A robot's levelling rod ends in ball joints, and each joint must be held beside a fixed boss. Stacked along one axis are a ball 16 mm wide, a 20 mm spacer and a boss 12 mm thick, with 12 mm holes (12.1 mm in the spacer). An M12 lock nut, 14.4 mm high, closes the stack on a 2.5 mm washer. In one place the nut lies at the ball's end, in the other at the boss's. The rod pulls and pushes with up to 1 kN at the ball's middle, 28 mm from the boss. The ball's flat is 15.4 mm across, in an eye of 30 mm. Two joints per robot make 600 a year.

It works as a cantilever. If the spacer gave no help, 1 kN × 28 mm = 28 N m on a 12 mm section (170 mm³) would make 165 MPa, reversing with every stroke. Quenched and tempered 42CrMo4 takes that; the clamped stack lowers it further.

The pin is turned from bar. The shank is 11.98 mm over the whole stack, so it slides into the reamed hole with hardly any play and fits either way round. Beyond the 48 mm stack it runs on for 20 mm, which takes washer and nut with 3 mm to spare. The head is 20 mm across and 5 mm thick: it covers the ball's flat and stays inside the eye's outline. Two flats, 17 mm apart, hold it against the nut's torque.

CAD program (CadQuery, mm):

```python
"""Short pin."""

import cadquery as cq

REAR_ROD_Y = 112
BRACKET_Y = 72
BRACKET_THICK = 12
BALL_WIDE = 16
PIN_D = 12
PIN_HEAD_THICK = 5
PIN_THREAD = 20
SHORT_BOSS = BRACKET_THICK
SHORT_SPACER = REAR_ROD_Y - BALL_WIDE / 2 - BRACKET_Y - BRACKET_THICK

SHORT_GRIP = SHORT_BOSS + SHORT_SPACER + BALL_WIDE
SHORT_PIN = (SHORT_GRIP, 20, 17)


def rod_pin(grip, head, flats):
    shank = (
        cq.Workplane("XY")
        .circle(PIN_D / 2 - 0.01)
        .extrude(grip + PIN_THREAD)
        .faces(">Z")
        .edges()
        .chamfer(1.2)
    )
    return (
        cq.Workplane("XY", origin=(0, 0, -PIN_HEAD_THICK))
        .circle(head / 2)
        .extrude(PIN_HEAD_THICK)
        .faces("<Z")
        .edges()
        .chamfer(1)
        .intersect(cq.Workplane("XY").box(2 * head, flats, 4 * PIN_HEAD_THICK))
        .union(shank)
    )


result = rod_pin(*SHORT_PIN)
```
